Wanted: a guide for the upright bolt that stops a breaker truck while the cable is earthed. Datum is the bolt's axis at the top of the deck, z up, in mm.

The bolt is 13.9 in diameter and slides 12. It passes a 22.5 hole in the 3 mm deck. If someone forces the truck, the bolt is pushed fore or aft with 7 kN at z 28. From z -21 down, a fixed 6 mm plate, beginning 3.1 beside the axis, has a slot 19.4 wide that can support the guide against that push. A return spring, 18 outside, bears upward on the guide at z -37.

A rail's foot, 3 thick, lies on the deck with its edge 14 from the axis. The truck passes at z 27. The bolt must slide freely after years indoors without grease. 2,000 a year.

A long bore keeps the bolt from jamming when it is pushed above its guide. This one runs from z -37 to 23, 60 mm in all. With 7 kN acting 5 mm above it, the bolt presses on the guide's lower end with only 7 x 5 / 60 = 0.6 kN.

Nickel-aluminium bronze C63000 to AMS 4640 lets a steel bolt slide dry, where steel on steel could gall. The bore is 14 mm, 0.1 mm over the bolt.

The piece is turned from 27 mm hexagon bar. The hexagon sits on the deck, 0.5 mm from the rail's foot, which keeps it from turning while a nut is tightened on the M22 x 1.5 thread below. Under the thread a plain barrel of 19.6 mm enters the plate's slot, which holds its foot fore and aft. The barrel's end face seats the spring.

The neck decides the material. The guide is weakest there, just under the hexagon, where 19.6 mm outside and the 14 mm bore leave a wall of 2.8 mm. A forced truck presses the bolt on the guide's upper end with 7 + 0.6 = 7.6 kN, 25.5 mm above the neck's lower end. That is 194 N m on a section modulus of 547 mm³, or about 350 MPa, and the thin deck takes little of it. Brass C360 would also let the bolt slide dry, and cuts faster, but it yields at 310 MPa at best, so the guide would bend and could jam the bolt. C63000 yields at 410 MPa in this size, and holds.

The part in build123d (millimetres):

```python
"""Bolt guide. z = 0 lies on the deck; thread M22 x 1.5. The rail's foot keeps its hexagon from turning.
Bronze C63000: a forced truck puts 350 MPa on the neck under the hexagon, too much for brass."""

import math
from build123d import *

PLATE = 3
DECK_Z = 904
DECK_TOP = DECK_Z + PLATE
RAIL_Z = 930
BOLT_D = 14
BOLT_GUIDE_Z = (870, RAIL_Z)
X, Y, Z = Vector(1, 0, 0), Vector(0, 1, 0), Vector(0, 0, 1)
CUT = Mode.SUBTRACT
PLANES = {"x": (Plane.YZ, X), "y": (Plane.XZ, Y), "z": (Plane.XY, Z)}


def raise_sketch(sketch, axis, start, end, mode=Mode.ADD, draft=0):
    plane, way = PLANES[axis]
    way_out = way * math.copysign(1, end - start)
    faces = (Pos(way * start) * (plane * sketch)).faces()
    extrude(Sketch([f if f.normal_at().dot(way_out) > 0 else -f for f in faces]), amount=abs(end - start), dir=way_out, taper=draft, mode=mode)


def outline(corners):
    """A polygon; a third number rounds that corner."""
    with BuildSketch(mode=Mode.PRIVATE) as sketch:
        with BuildLine():
            Polyline([c[:2] for c in corners], close=True)
        make_face()
        for u, v, radius in (c for c in corners if len(c) == 3):
            fillet(sketch.vertices().sort_by_distance((u, v, 0))[0], radius)
    return sketch.sketch


def rod(axis, d, start, end, centres=((0, 0),), mode=Mode.ADD, draft=0):
    with BuildSketch(mode=Mode.PRIVATE) as sketch, Locations(*centres):
        Circle(d / 2)
    raise_sketch(sketch.sketch, axis, start, end, mode, draft)


def bore(axis, d, start, end, centres=((0, 0),)):
    rod(axis, d, start, end, centres, CUT)


def hexagon(axis, flats, start, end, centres=((0, 0),), mode=Mode.ADD, turn=30):
    with BuildSketch(mode=Mode.PRIVATE) as sketch, Locations(*centres):
        RegularPolygon(flats / 2, 6, major_radius=False, rotation=turn)
    raise_sketch(sketch.sketch, axis, start, end, mode)


def turned(axis, profile, mode=Mode.ADD):
    """Revolves a profile of (radius, place along the axis)."""
    plane, line = {"x": (Plane.YX, Axis.X), "y": (Plane.XY, Axis.Y), "z": (Plane.XZ, Axis.Z)}[axis]
    revolve(plane * outline(profile), line, mode=mode)


low, top = (z - DECK_TOP for z in BOLT_GUIDE_Z)
with BuildPart() as guide:
    hexagon("z", 27, 0, top)
    turned("z", [(0, 0), (9.8, 0), (9.8, -2.5), (11, -2.5), (11, -9.8), (9.8, -11), (9.8, low), (0, low)])
    bore("z", BOLT_D, low, top)

result = guide.part
```
